Outer half of a toy car's gear housing. It closes the gears in and carries both wheel bearings. One design fits left and right, 200,000 a year.

Datum: rear axle on the housing's rim plane; y forward, z outward (mm).
- Rim: y −17.3 to 133; half height 17.3 at the rear axle, 14.5 from y 22 on.
- Bronze wheel bushes, 9 x 5 long, bore 5: outer faces at z 30.8 (y 0) and 21.3 (y 118). In a landing they take 128 and 143 N across.
- Gear pins, 2 mm, at y 23.6, 42.8, 62 and 97.2, ending at z 3.1.
- A hexagonal shaft bearing, 7.3 across flats, at y 79.6, ending at z 2.
- Tapping screws, 2.3 mm: (14, ±11.2), (71, ±10.3), (106.3, ±10.3), (−13.3, ±13.3), (129, ±10.5).
- Gears run against the flat inner face.
- The car's body leaves z 4.8 above the pins.
- What carries the wheel bushes passes out through the body's wall, in holes 12.83 mm across at z 17.2 to 18.6 (y 0) and 12.72 mm across at z 13.2 to 14.6 (y 118).
- The wheels turn 0.3 mm beyond the bushes' outer faces.
- Water, sand.

The wheel bushes stand far out from the rim plane, so the main question is how to carry them. I mould lid and bearing tubes as one piece in ABS; separate carriers would add joints just where the landing load bends most.

The tubes are 12.4 mm across at the tip and widen by 0.6 degrees toward the lid. At the rear root, 128 N × 26.8 mm over a section modulus of about 193 mm³ gives 18 MPa, before four gussets on each tube help. ABS takes that. Each bush is pressed against a shoulder, in a seat 0.04 mm smaller than itself, behind a tapered mouth.

The plate is 1.5 mm thick, with a raised edge 1.6 mm high to stiffen it. The pins end in blind bosses that stop at z 4.2, under the body. The shaft bearing sits in a hexagonal pocket, so it can't turn. The outline and all holes are symmetrical about the axle line, which lets one lid serve both sides.

CAD program (CadQuery, mm):

```python
"""Gear lid. z = 0 bears on the case, the housing's inner half. The solid's x runs forward from the rear axle (the brief's y), and its y along the height.
In the constants, y is forward and x outward from the middle of the car. The gussets fade into the bearing tubes about 2 mm short of the body's wall."""

import math
import cadquery as cq

WHEELBASE = 118
REAR = dict(d=114, track=174, crown=51, dish=37.5, blocks=12, ribs=114, fins=22.8)
FRONT = dict(d=91.2, track=155, crown=40, dish=28, blocks=11, ribs=96, fins=22.2)
SOCKET_Z = 13.5
SOCKET_GAP = 0.3
WALL = 1.4
AXLE_BOSSES = [(0, 20, 61), (WHEELBASE, 13, 57)]  # the body's bosses round the tubes: y, radius, x of the end face
CLEAR = 2.6
WHEEL_M = 0.8
DRIVE_Z = 20
IDLER_Z = 24
REAR_Z = 35
REAR_IDLERS = [WHEEL_M * ((REAR_Z + IDLER_Z) / 2 + k * IDLER_Z) for k in range(3)]
DRIVE_Y = REAR_IDLERS[-1] + WHEEL_M * (IDLER_Z + DRIVE_Z) / 2
IDLERS = [*REAR_IDLERS, DRIVE_Y + WHEEL_M * (IDLER_Z + DRIVE_Z) / 2]
PIN_D = 2
IDLER_PIN_L = 12
CASE_X = 32.5
GEAR_X = 36.2
GEAR_L = 6
LID_X = 42.4
END_FLOAT, FLOOR, LID_T = 0.2, 1, 1.5
CASE_R = 14.5
CASE_REAR_R = 17.3
CASE_END, CASE_CORNER = WHEELBASE + 15, 4
CASE_POSTS = [(14, 11.2), (71, 10.3), (106.3, 10.3)]
CASE_SCREWS = [(y, s * z) for y, z in CASE_POSTS for s in (1, -1)]  # through lid and case into the sealed middle of the car
END_SCREWS = [(y, s * (half - CASE_CORNER)) for y, half in ((CASE_CORNER - CASE_REAR_R, CASE_REAR_R), (CASE_END - CASE_CORNER, CASE_R)) for s in (1, -1)]  # these close lid and case to a box round the axles
TUBE_D, TUBE_DRAFT, BUSH_D, BUSH_L, BUSH_PRESS = 12.4, 0.6, 9, 5, 0.04
TUBES = [(y, wheel["track"] / 2 - SOCKET_Z - SOCKET_GAP) for y, wheel in ((0, REAR), (WHEELBASE, FRONT))]  # y, x of the end; they carry the bushes into the wheels' dishes
SHAFT_LINER = 7.3
LINER_PRESS = 0.06
SHAFT = dict(head=4.8, head_l=2, neck=3.2, neck_l=5.5, d=2.97, end=2.5, end_l=9.5, lead=0.9)
SHAFT_X = GEAR_X + GEAR_L + SHAFT["head_l"]


def slope(degrees):
    return math.tan(math.radians(degrees))


def turned(profile):
    """A profile of (r, z) corners, revolved about z."""
    return cq.Workplane("XZ").polyline(profile).close().revolve(360, (0, 0, 0), (0, 1, 0))


def peg(d, z0, z1, draft=0.6, at=(0, 0), lead=0.0):
    """A round boss or core pin of diameter d at z0, narrowing toward z1; lead is a chamfer that flares at z0."""
    way, r = math.copysign(1, z1 - z0), d / 2
    mouth = [(r + lead, z0), (r - lead * slope(draft), z0 + way * lead)] if lead else [(r, z0)]
    return turned([(0, z0), *mouth, (r - abs(z1 - z0) * slope(draft), z1), (0, z1)]).translate((*at, 0))


def hexagon_bore(flats, z0, z1):
    """With a lead-in at z0."""
    corners = 2 / math.sqrt(3)
    bore = cq.Workplane(origin=(0, 0, z0)).polygon(6, flats * corners).extrude(z1 - z0)
    lead = (
        cq.Workplane(origin=(0, 0, z0))
        .polygon(6, (flats + 0.6) * corners)
        .workplane(offset=0.3)
        .polygon(6, flats * corners)
        .loft(ruled=True)
    )
    return bore.union(lead)


def housing_outline(z, inset=0.0):
    """The housing's closed outline at height z, moved in by inset."""
    turn = math.atan2(CASE_REAR_R - CASE_R, 22 - 8)
    c, s, t = math.cos(turn), math.sin(turn), math.tan(turn / 2)
    rear, front = -CASE_REAR_R + inset, CASE_END - inset
    high, low = CASE_REAR_R - inset, CASE_R - inset
    r = CASE_CORNER - inset
    x0, x1 = 8 - inset * t, 22 - inset * t  # the two ends of the sloping side
    a, b = (10 - inset) * t, (10 + inset) * t  # from these corners to the ends of their arcs
    side = [
        (rear, high - r), (rear + r, high),
        (x0 - a, high), (x0 + a * c, high - a * s),
        (x1 - b * c, low + b * s), (x1 + b, low),
        (front - r, low), (front, low - r),
    ]
    points = [*side, *[(x, -y) for x, y in reversed(side)]]
    wire = cq.Workplane(origin=(0, 0, z)).moveTo(*points[-1])
    for line_end, arc_end in zip(points[::2], points[1::2]):
        wire = wire.lineTo(*line_end).tangentArcPoint(arc_end, relative=False)
    return wire.close().val()


def gusset(r, end):
    """An upright rib along +x, thinning toward its top."""
    top = 0.7 - 20 * slope(0.6)
    rib = cq.Workplane("YZ").polyline([(-0.7, 0), (0.7, 0), (top, 20), (-top, 20)]).close().extrude(15)
    return (
        cq.Workplane("XZ")
        .polyline([(5.3, 1), (min(r - 2, 14), 1), (5.3, end - WALL - LID_X)])
        .close()
        .extrude(1, both=True)
        .intersect(rib)
    )


pin_end, head_end = CASE_X + FLOOR + IDLER_PIN_L + 0.1 - LID_X, SHAFT_X + END_FLOAT - LID_X
tubes = [((y, 0), end - LID_X) for y, end in TUBES]
grip = (BUSH_D - BUSH_PRESS) / 2
bush_seat = turned([(0, 0), (grip + 0.45, 0), (grip + 0.07, -0.4), (grip, -2.2), (grip, -BUSH_L), (0, -BUSH_L)])

rim_z = LID_T + 1.6
plate = cq.Solid.makeLoft([housing_outline(0), housing_outline(rim_z, rim_z * slope(1))], True)
recess = cq.Solid.makeLoft([housing_outline(LID_T, 1.1 + 1.6 * slope(1)), housing_outline(rim_z, 1.1)], True)
lid = cq.Workplane(obj=plate).cut(cq.Workplane(obj=recess))

# bosses, tubes and gussets
for y in IDLERS:
    lid = lid.union(peg(4.8, 1, pin_end + FLOOR, 1, (y, 0)))
lid = lid.union(peg(SHAFT_LINER + 3.7, 1, head_end + 1.2, 1, (DRIVE_Y, 0)))
for at, end in tubes:
    lid = lid.union(peg(TUBE_D, end, 1, -TUBE_DRAFT, at))
for y, r, end in AXLE_BOSSES:
    for angle in range(0, 360, 90):
        lid = lid.union(gusset(r, end).rotate((0, 0, 0), (0, 0, 1), angle).translate((y, 0, 0)))

# bores and screw holes
for y in IDLERS:
    lid = lid.cut(peg(PIN_D + 0.06, 0, pin_end, 0, (y, 0), 0.3))
lid = lid.cut(hexagon_bore(SHAFT_LINER - LINER_PRESS, 0, head_end).translate((DRIVE_Y, 0, 0)))
for at, end in tubes:
    lid = (
        lid.cut(bush_seat.translate((*at, end)))
        .cut(peg(8, end - BUSH_L, LID_T, 0.7, at))
        .cut(peg(5.6, 0, 2, 0, at, 0.4))
    )
lid = lid.cut(cq.Workplane().pushPoints(CASE_SCREWS + END_SCREWS).circle(CLEAR / 2).extrude(2))

result = lid
```
